Carrier for a mower's blade motor. Turning it by hand sets the cutting height. z is the height above ground at the middle setting.
- Motor: 50 × 57 mm, standing on z 66.5; pilot 22 × 1.5; four M4 on a 36 circle at 45°; it needs air round it. Peak torque 0.2 N m.
- Shaft: 8 mm, pointing down, with an 8 × 16 × 5 lip seal.
- Fixed drum round the cup: bore 70.8, outside radius about 39. Three helical tracks, 6.8 high, lead 90, pass z 102 at 60°, 180° and 300°. Travel ±40°, ±10 mm.
- A fixed 70 × 78 × 5 lip seal wipes the cup at z 79.5 to 84.5.
- A fixed leaf spring presses inward at 0°, z 114 to 122, and must hold each of three settings.
- Blade shield: seat at z 56, three 2.9 mm screws on radius 28 at 60°, 180° and 300°.
- Moving weight about 8 N. Wet below the seal.
- 20,000 a year.

The cup is bearing, screw thread and motor mount in one, so a single moulding saves fits between pieces. PA6-GF30 stands the motor's heat and the pressure of its M4 screws.

Three 6 mm pins stick out at z 102 and run in the tracks. The mould parts through them, and the wall tapers by 0.5° both ways from a diameter of 70.4 there. Over the whole travel the seal touches the cup only between 69.5 and 94.5, below the pins and the parting line, so it runs on a smooth wall.

The inside is about 63 mm across, which leaves 6 mm of air round the motor. Under the floor a collar holds the shaft seal, and three bosses reach down to the shield's seat.

Three upright grooves, 1.2 mm deep, lie at 0° and ±40°. They run up to the rim, so the spring stays in its groove although the cup sits 10 mm higher or lower.

CAD program (FreeCAD, mm):

```python
"""Motor cup."""

import math

import FreeCAD as App
import Part
from FreeCAD import Vector

SMALL = 2.9  # thread-forming screws
PILOT = {SMALL: 2.3}
BOSS = {SMALL: 6.2}


def tan(degrees):
    return math.tan(math.radians(degrees))


def polar(r, degrees):
    return r * math.cos(math.radians(degrees)), r * math.sin(math.radians(degrees))


def peg(d, root, tip, draft=1.0):
    """A round boss or core pin, d across at its tip and wider toward its root above."""
    height = root - tip
    return Part.makeCone(d / 2, d / 2 + height * tan(draft), height, Vector(0, 0, tip))


def pilot(screw, mouth, floor):
    """The cored hole for a thread-forming screw, with its lead-in."""
    r = PILOT[screw] / 2 + 0.04
    return turned([(0, mouth), (r + 0.4, mouth), (r, mouth + 0.5), (r - (floor - mouth) * tan(0.6), floor), (0, floor)])


def turned(profile):
    """The solid of revolution of an outline of (radius, height)."""
    points = [Vector(r, 0, z) for r, z in profile]
    face = Part.Face(Part.makePolygon(points + points[:1]))
    return face.revolve(Vector(0, 0, 0), Vector(0, 0, 1), 360)


def put(shape, places):
    """Copies of a feature at each of the places."""
    return [shape.translated(Vector(x, y, 0)) for x, y in places]


def around(shape, angles):
    """Copies of a feature turned about the cup's axis."""
    return [shape.rotated(Vector(0, 0, 0), Vector(0, 0, 1), a) for a in angles]


CUT_TURN = 40
CUP_R, CUP_DRAFT, CUP_FLOOR, CUP_TOP, PIN_Z, PIN_D = 35, 0.5, 63, 130, 102, 6
DRUM_OUT = 39.3
MOTOR_FACE = CUP_FLOOR + 3.5
MOTOR_SCREWS = [polar(18, a) for a in (45, 135, 225, 315)]
SHIELD_TOP = 56
SHIELD_SCREWS = [polar(28, a) for a in (60, 180, 300)]


def r(z):
    return CUP_R + 0.2 - abs(z - PIN_Z) * tan(CUP_DRAFT)


cup = turned([
    (0, CUP_FLOOR - 5),
    (10.8, CUP_FLOOR - 5),
    (11, CUP_FLOOR),
    (r(CUP_FLOOR) - 1.5, CUP_FLOOR),
    (r(CUP_FLOOR + 2.5), CUP_FLOOR + 2.5),
    (r(PIN_Z), PIN_Z),
    (r(CUP_TOP), CUP_TOP),
    (32.1, CUP_TOP),
    (31.3, MOTOR_FACE),
    (0, MOTOR_FACE),
])
pin = Part.makeCylinder(PIN_D / 2, DRUM_OUT - 0.5 - (CUP_R - 1.5), Vector(CUP_R - 1.5, 0, PIN_Z), Vector(1, 0, 0))
boss = peg(BOSS[SMALL], CUP_FLOOR + 1, SHIELD_TOP)
cup = cup.multiFuse(around(pin, (60, 180, 300)) + put(boss, SHIELD_SCREWS))

groove = peg(7.2, CUP_TOP, PIN_Z + 1, 0.6).translated(Vector(37.6, 0, 0))
motor_seat = turned([
    (0, CUP_FLOOR - 5),
    (8.3, CUP_FLOOR - 5),
    (7.9, CUP_FLOOR - 4.6),
    (7.9, CUP_FLOOR),
    (5, CUP_FLOOR),
    (5, MOTOR_FACE - 1.6),
    (11.05, MOTOR_FACE - 1.6),
    (11.05, MOTOR_FACE - 0.3),
    (11.35, MOTOR_FACE),
    (0, MOTOR_FACE),
])
cup = cup.cut(around(groove, (-CUT_TURN, 0, CUT_TURN)))
cup = cup.cut(motor_seat)
cup = cup.cut(put(peg(4.4, MOTOR_FACE, CUP_FLOOR), MOTOR_SCREWS))
cup = cup.cut(put(pilot(SMALL, SHIELD_TOP, SHIELD_TOP + 8.5), SHIELD_SCREWS))

result = cup.removeSplitter().Solids[0]
Part.show(result)
```
